Top cover of a cupcake carrier, lifted by a folding handle. Datum: the centre of the box's lip, with z = 0 on the lip.

- The lip is 330.9 x 246.9 mm outside and 328.3 x 244.3 mm inside, with corner radii of 17.4 and 16.2 mm. A flange surrounds the box 6.5 mm below it.
- Each end has a latch that pivots at x = ±170, z = -7.5, with knuckles of 4.1 mm radius out to y = ±61. The brackets that hold its pivot reach y = ±64 and rise to z = -4.5. Its pads press down at x = ±171, y = ±28.5, z = 2.8, after snapping over 1.5 mm.
- The handle is an arch 160 mm wide, 52 mm high from its pins and 10 mm thick. Its 5 mm pins point inward from legs 148 mm apart, and their ends are 136 mm apart. It must fold away flush and be easy to pick up.
- It pulls with 74 N, and the rim must stay in the box as the lid bows.
- Cakes reach z = -17 and should be visible.
- Splashes on top shouldn't run straight in.
- Washed hot; 100,000 a year.

A 74 N pull in the middle, with latches only at the ends, will bow any light lid. I let it bow and keep it engaged: an inner lip reaches 13 mm into the box, with a tapered lead-in. A crowned panel, a trough and a raised rim tied by ribs add stiffness.

It is injection-moulded in clarified polypropylene. Panel, recess and trough are all 2 mm thick, so they shrink evenly.

The handle folds into an arched recess, with its pins 7.2 mm above the lip. Its top then lies at 12.2 mm, under the 13.8 mm crown. A dish lets a fingertip reach down the grip's inner side to push and lift it; under the grip itself there is less than 2 mm of room. The pins turn in 5.3 mm eyes, and a sill below each eye holds splashes back until they reach the pin.

Two lugs at each end, 2.8 mm thick, reach x = ±176.5 for the latch's snap. The skirt is left out there. It would hit the latch knuckles and the pivot's brackets, and the gap lets the mould's core rise under the lugs without a slide.

The model, in CadQuery:

```python
"""Lid."""

import math
import cadquery as cq

LENGTH, WIDTH, CORNER = 340, 256, 22  # over the bin's flange
WALL = 1.6
DRAFT, RIB_DRAFT = 1, 0.6
ROOT_R, LOADED_R = 0.4, 0.8  # inside corners, and those that carry the box; the roots of ribs are left sharp
RIM_X, RIM_Y = LENGTH / 2, WIDTH / 2
FLAT_X = 150  # where the floors meet the wall sections
PIVOT_X = RIM_X
CHEEK_T = 2
FORK_PLAY = 0.9
LATCH_W = 122
LATCH_T = 2.4
LUG_Y, LUG_W, LUG_H, LUG_X, NOSE_R = 28.5, 28, 2.8, 176.5, 0.7
STOP_T, STOP_H = 1.6, 3.2
PAD_L = 3.6
PLAY = 0.1
LATCH_GAP = LATCH_W + 2 * FORK_PLAY + CHEEK_T
SKIRT_X, SKIRT_H = 166.2, 6.2
PLUG_X, PLUG_H, PLUG_LEAD = 163.5, 13, 2  # an inner lip stiffens the rim, leads the lid on, and stays in the bin when the lid bows
FENCE_X, FENCE_Z = 165.2, 12.5
GAP_X = LUG_X + 1  # the core carries each lug's whole underside, and parts from the cavity beyond its nose
PANEL_T = 2  # panel, recess and trough have one wall, so that the lid shrinks evenly and lies flat
PLUG_T = 2.4  # at its root; the tapered inner lip shrinks with the panel, and keeps the rim from curling
TROUGH_Z = WALL - PANEL_T
PANEL_L, PANEL_W, PANEL_R, PANEL_DRAFT, PANEL_EDGE = 294, 212, 9, 5, 3
CROWN_Z, CROWN_RX, CROWN_RY = 13.8, 5000, 1800
LID_RIB_T, LID_RIB_L, LID_RIB_DROP, LID_RIB_PITCH, LID_RIB_Y = 1.2, 24, 5, 82.5, 62
RECESS_X, RECESS_FRONT, RECESS_BACK, RECESS_BEND, RECESS_DRAFT = 87.5, 7.5, 55, 5, 2
RECESS_R, RECESS_EDGE, EAR_X, EAR_BACK = 3, 0.8, 72, 38
SILL_X, SILL_W, SILL_T, SHUT_OFF = 73.6, 8.6, 2.6, 3
DISH_Y, DISH_Z, DISH_RX, DISH_RY, DISH_FRONT = 30, 0, 220, 130, 35  # it runs under the folded grip
GATE_MARK_D, GATE_MARK_H = 5, 0.6
GATE_Z = DISH_Z + DISH_Y**2 / 2 / DISH_RY + GATE_MARK_H + 0.2
GRIP_W = 10
EYE_D = 5.3
HANDLE_Z = PANEL_T + GRIP_W / 2 + 0.2


def lean(height, angle=DRAFT):
    return height * math.tan(math.radians(angle))


def rounded(wire, corners):
    """A flat wire with a fillet at each of the corners (u, v, radius)."""
    face = cq.Face.makeFromWires(wire)
    for u, v, radius in corners:
        corner = min(face.Vertices(), key=lambda p: (p.Center() - cq.Vector(u, v)).Length)
        face = face.fillet2D(radius, [corner])
    return face.outerWire()


def outline(workplane, *corners):
    """A closed wire on the workplane, from corners (u, v) or (u, v, radius)."""
    wire = cq.Wire.makePolygon([cq.Vector(c[0], c[1]) for c in corners], close=True)
    wire = rounded(wire, [c for c in corners if len(c) == 3])
    return workplane.newObject([wire.moved(workplane.plane.location)]).toPending()


def on_rim(xs, ys):
    """Places along the long sides and the ends; each turns a feature of the +X end to face outward there."""
    return [
        cq.Location((0, 0, 0), (0, 0, 1), turn) * cq.Location((out - RIM_X, along, 0))
        for turns, out, row in (((90, 270), RIM_Y, xs), ((0, 180), RIM_X, ys))
        for turn in turns
        for along in row
    ]


def placed(part, places):
    """Copies of the part at the places."""
    return cq.Workplane().newObject([part.val().moved(place) for place in places])


def all_round(*corners):
    """A section (x, z) through the end wall, run round the four sides and corners."""
    x, y = RIM_X - CORNER, RIM_Y - CORNER
    end = outline(cq.Workplane("XZ"), *corners).extrude(-y)
    corner = outline(cq.Workplane("XZ", origin=(0, y, 0)), *corners).revolve(90, (x, 0, 0), (x, 1, 0))
    side = outline(cq.Workplane("YZ", origin=(0, y - x, 0)), *corners).extrude(x)
    return end.union(corner).union(side).mirror("XZ", union=True).mirror("YZ", union=True)


def floor_plate(z, thickness):
    inset = RIM_X - FLAT_X
    return (
        cq.Workplane("XY", origin=(0, 0, z))
        .rect(LENGTH - 2 * inset, WIDTH - 2 * inset)
        .extrude(thickness)
        .edges("|Z")
        .fillet(CORNER - inset)
    )


def lug(root, angle):
    """A plain tab on the wall at x = root, z = 0 at its underside. Its nose lies further from the pivot than the shut latch's pad, which has to spring over it."""
    back, stop = root - WALL / 2, PIVOT_X + LATCH_T / 2 - PAD_L
    heel = LUG_H + lean(PIVOT_X - root, RIB_DRAFT)
    side = outline(
        cq.Workplane("XZ"),
        (back, 0),
        (LUG_X, 0),
        (LUG_X - lean(LUG_H, angle), LUG_H - lean(LUG_X - PIVOT_X, RIB_DRAFT), NOSE_R),
        (root, heel, LOADED_R),
        (root - PLAY, heel + 1),
        (back, heel + 1),
    ).extrude(LUG_W, both=True)
    tab = (
        outline(cq.Workplane("XY"), (back, -LUG_W / 2), (LUG_X + 1, 1 - LUG_W / 2), (LUG_X + 1, LUG_W / 2 - 1), (back, LUG_W / 2))
        .extrude(2 * LUG_H, taper=angle)
        .intersect(side)
    )
    # A gusset stops the latch upright
    top = LUG_H + STOP_H
    slope = outline(cq.Workplane("XZ"), (stop - 2 * top, 0), (stop + 2 * top, 0), (stop - 2 * top, 2 * top)).extrude(LUG_W, both=True)
    gusset = (
        outline(
            cq.Workplane("XY", origin=(0, 0, LUG_H / 2)),
            (back, -STOP_T / 2 - PLAY),
            (stop, -STOP_T / 2),
            (stop, STOP_T / 2),
            (back, STOP_T / 2 + PLAY),
        )
        .extrude(LUG_H / 2 + 2 * STOP_H, taper=DRAFT)
        .intersect(slope)
    )
    return tab.union(gusset)


def dome(rx, ry, length, width, depth):
    """A block under a surface that is curved both ways and has its top at the origin."""
    sag = width**2 / 8 / ry
    sections = [
        cq.Workplane("YZ", origin=(x, 0, -x**2 / 2 / rx))
        .bezier([(-width / 2, -sag), (0, sag), (width / 2, -sag)])
        .lineTo(width / 2, -depth)
        .lineTo(-width / 2, -depth)
        .close()
        .val()
        for x in (-length / 2, 0, length / 2)
    ]
    return cq.Workplane(obj=cq.Solid.makeLoft(sections))


def dish(inset):
    """The room of the finger dish; with an inset, its wall too."""
    x = RECESS_X - 2
    # Upright sides, then an arc
    plan = (
        cq.Workplane("XY", origin=(0, 0, -2 * CROWN_Z))
        .moveTo(-x, RECESS_BEND)
        .lineTo(-x, -2 * DISH_FRONT)
        .lineTo(x, -2 * DISH_FRONT)
        .lineTo(x, RECESS_BEND)
        .threePointArc((0, RECESS_BACK - 1.5), (-x, RECESS_BEND))
        .close()
        .extrude(4 * CROWN_Z)
        .edges("|Z")
        .edges(">Y")
        .fillet(10)
    )
    return (
        dome(DISH_RX + inset, DISH_RY + inset, 2 * RECESS_X, 2 * (DISH_Y + DISH_FRONT), 3 * CROWN_Z)
        .rotate((0, 0, 0), (1, 0, 0), 180)
        .translate((0, DISH_Y, DISH_Z - inset))
        .intersect(plan)
    )


def shoulder(x, bend, top, grow):
    """The height at which an arch's upright side meets its arc, once both have moved out by grow."""
    radius = (x**2 + (top - bend) ** 2) / 2 / (top - bend)
    return top - radius + math.sqrt((radius + grow) ** 2 - (x + grow) ** 2)


def recess_plan(z, grow):
    """The outline of the handle's recess at height z, moved out by grow: an arch round the ears."""
    x, ear, foot = RECESS_X + grow, EAR_X - grow, -RECESS_FRONT - grow
    bend = shoulder(RECESS_X, RECESS_BEND, RECESS_BACK, grow)
    ear_bend = shoulder(EAR_X, RECESS_BEND + 2, EAR_BACK, -grow)
    wire = (
        cq.Workplane("XY")
        .moveTo(-x, foot)
        .lineTo(-ear, foot)
        .lineTo(-ear, ear_bend)
        .threePointArc((0, EAR_BACK - grow), (ear, ear_bend))
        .lineTo(ear, foot)
        .lineTo(x, foot)
        .lineTo(x, bend)
        .threePointArc((0, RECESS_BACK + grow), (-x, bend))
        .close()
        .val()
    )
    corners = [
        (side * u, v, radius)
        for u, v, radius in ((x, bend, 10 + grow), (ear, ear_bend, 10 - grow), (x, foot, RECESS_R + grow), (ear, foot, RECESS_R + grow))
        for side in (-1, 1)
    ]
    return rounded(wire, corners).moved(cq.Location((0, 0, z)))


def recess(inset):
    """The room of the recess, which widens from its rounded floor to its mouth; with an inset, its wall too."""
    floor, mouth = PANEL_T - inset, 2 * CROWN_Z
    room = cq.Solid.makeLoft(
        [recess_plan(floor, inset), recess_plan(mouth, inset + lean(mouth - floor, RECESS_DRAFT))],
        True,
    )
    return cq.Workplane(obj=room).faces("<Z").edges().fillet(RECESS_EDGE + inset)


def panel(inset):
    """The lid's crowned panel with the recess for the handle; with an inset, the room under it."""
    foot = inset - lean(2 * inset, PANEL_DRAFT)
    x, y, r = PANEL_L / 2 - foot, PANEL_W / 2 - foot, PANEL_R - foot
    crown = dome(CROWN_RX - inset, CROWN_RY - inset, LENGTH, WIDTH, 3 * CROWN_Z).translate((0, 0, CROWN_Z - inset))
    return (
        outline(cq.Workplane("XY", origin=(0, 0, -2 * inset)), (-x, -y, r), (x, -y, r), (x, y, r), (-x, y, r))
        .extrude(2 * CROWN_Z + 2 * inset, taper=PANEL_DRAFT)
        .intersect(crown)
        .faces(">Z")
        .edges()
        .fillet(PANEL_EDGE - inset)
        .cut(recess(inset))
    )


def eye_pegs():
    """The room of the core's peg on the +X side, which forms the upper half of the handle's eye and shuts off on the sill; it is mirrored for the other eye."""
    back, front = EAR_X - 2 * PANEL_T, EAR_X + 0.3
    low, high = -2 * SKIRT_H, 2 * HANDLE_Z
    foot = EYE_D / 2 + lean(HANDLE_Z + SKIRT_H)
    side = outline(
        cq.Workplane("XZ"),
        (back, low),
        (front + lean(PANEL_T - low, SHUT_OFF), low),
        (front - lean(high - PANEL_T, SHUT_OFF), high),
        (back, high),
    ).extrude(EYE_D, both=True)
    return (
        cq.Workplane("YZ")
        .moveTo(EYE_D / 2, HANDLE_Z)
        .threePointArc((0, HANDLE_Z + EYE_D / 2), (-EYE_D / 2, HANDLE_Z))
        .lineTo(-foot, -SKIRT_H)
        .lineTo(foot, -SKIRT_H)
        .close()
        .extrude(EAR_X + 3 * PANEL_T)
        .intersect(side, clean=False)
    )


def skirt_gaps():
    """The skirt is left out behind the latches, where the core rises under the lugs and reaches past their noses."""
    spread = 2 * lean(SKIRT_H)
    return (
        cq.Workplane("XY", origin=(0, 0, -SKIRT_H))
        .rarray(FENCE_X + GAP_X, 1, 2, 1)
        .rect(GAP_X - FENCE_X + spread, LATCH_GAP + 2 * CHEEK_T + spread)
        .extrude(SKIRT_H, taper=DRAFT)
    )


fence, plug = lean(FENCE_Z - WALL), lean(PLUG_H, RIB_DRAFT)
behind_lugs = (-LUG_Y, LUG_Y)

# Inner lip, skirt, step, raised rim and trough
lid = all_round(
    (FLAT_X, TROUGH_Z),
    (PLUG_X - PLUG_T, TROUGH_Z, ROOT_R),
    (PLUG_X - PLUG_T + plug, -PLUG_H),
    (PLUG_X - WALL / 2, -PLUG_H),
    (PLUG_X - plug, PLUG_LEAD - PLUG_H),
    (PLUG_X, 0, 0.3),
    (SKIRT_X, 0, 0.3),
    (SKIRT_X + lean(SKIRT_H), -SKIRT_H),
    (SKIRT_X + WALL + lean(SKIRT_H), -SKIRT_H),
    (SKIRT_X + WALL, WALL, 1.2),
    (FENCE_X, WALL, 0.4),
    (FENCE_X - fence, FENCE_Z, 0.5),
    (FENCE_X - WALL + fence, FENCE_Z, 0.5),
    (FENCE_X - WALL, WALL, 0.4),
    (FLAT_X, WALL),
)
lid = lid.cut(skirt_gaps()).union(placed(lug(FENCE_X, DRAFT), on_rim((), behind_lugs)))
lid = lid.union(floor_plate(TROUGH_Z, PANEL_T)).union(panel(0))

x = FENCE_X - WALL / 2
rib_top = LID_RIB_T / 2 - lean(FENCE_Z - WALL, RIB_DRAFT)
rib = (
    outline(cq.Workplane("XZ"), (x - LID_RIB_L, WALL), (x, WALL), (x, FENCE_Z - 0.6), (x - LID_RIB_L, FENCE_Z - LID_RIB_DROP))
    .extrude(LID_RIB_T, both=True)
    .intersect(
        outline(cq.Workplane("YZ"), (-LID_RIB_T / 2, WALL), (LID_RIB_T / 2, WALL), (rib_top, FENCE_Z), (-rib_top, FENCE_Z))
        .extrude(RIM_X)
    )
)
corners = [
    cq.Location((sx * (RIM_X - CORNER), sy * (RIM_Y - CORNER), 0))
    * cq.Location((0, 0, 0), (0, 0, 1), sy * (90 - 45 * sx))
    * cq.Location((CORNER - RIM_X, 0, 0))
    for sx in (1, -1)
    for sy in (1, -1)
]
# The ribs behind the lugs tie them to the panel
lid = lid.union(placed(rib, corners + on_rim((-LID_RIB_PITCH, 0, LID_RIB_PITCH), (-LID_RIB_Y, *behind_lugs, LID_RIB_Y))))

# The finger dish hangs a little below the trough
lid = lid.union(
    cq.Workplane("XY", origin=(0, 0, -1.5 * PANEL_T))
    .box(2 * RECESS_X, 2 * RECESS_X, 1.5 * PANEL_T, centered=(True, True, False))
)
lid = lid.cut(panel(PANEL_T).cut(dish(PANEL_T))).cut(dish(0))

# A sill closes each eye under its pin, so that the recess doesn't drain into the bin
sills = (
    cq.Workplane("XY", origin=(0, 0, PANEL_T))
    .rarray(2 * SILL_X - SILL_T, 1, 2, 1)
    .rect(SILL_T, SILL_W)
    .extrude(HANDLE_Z - PANEL_T, taper=DRAFT)
)
lid = lid.union(sills, clean=False)
peg = eye_pegs()
eye = (
    cq.Workplane(cq.Plane(origin=(EAR_X, 0, HANDLE_Z), xDir=(0, 0, 1), normal=(1, 0, 0)))
    .circle(EYE_D / 2)
    .extrude(2 * SILL_T)
)
for tool in (peg, peg.mirror("YZ"), eye, eye.mirror("YZ")):
    lid = lid.cut(tool, clean=False)

gate_mark = cq.Workplane("XY", origin=(0, 0, GATE_Z - PANEL_T)).circle(GATE_MARK_D / 2).extrude(PANEL_T)
lid = lid.union(gate_mark, clean=False)

result = lid
```
